The turret of our spray robot has a round hole in its floor, 84 mm across, through which the base axis is bolted up and its cables are tied. After that the hole must be closed against fine powder, and opened again only for service.

Datum is the hole's centre. Round it the casting has a flat milled recess, 120 mm long and 92 mm wide, with 11 mm corners. Four M4 threads are ready at ±49 mm along and ±36 mm across. The upper arm's hub turns above, and its lowest point is 18 mm over the recess floor. The cover carries no load, but is blown clean with compressed air. We need 300 a year.

A flat plate is enough, so this is a laser-cut blank of 5052 sheet, deburred and painted.

It measures 116 × 90 mm with 10 mm corners. That leaves 2 mm at each end and 1 mm at each side of the recess, so the painted plate drops in and can be lifted out. The width matters most: at the sides the cover overlaps the 84 mm hole by only 3 mm. A bead of flange sealant closes that land, which saves a gasket with a rim too narrow to handle.

The sheet is 4 mm thick. With button heads it rises about 6 mm from the recess floor, well below the turning hub. The four holes are 4.5 mm.

The model, in CadQuery:

```python
"""Floor cover."""

import cadquery as cq

CLEARANCE = {3: 3.4, 4: 4.5, 5: 5.5, 6: 6.6, 8: 9, 12: 13}

FLOOR_COVER = (116, 90)
FLOOR_COVER_T = 4
FLOOR_SCREWS = (98, 72)

result = (
    cq.Workplane("XY")
    .rect(*FLOOR_COVER)
    .extrude(FLOOR_COVER_T)
    .edges("|Z")
    .fillet(10)
    .cut(
        cq.Workplane("XY")
        .rarray(*FLOOR_SCREWS, 2, 2)
        .circle(CLEARANCE[4] / 2)
        .extrude(FLOOR_COVER_T)
    )
)
```
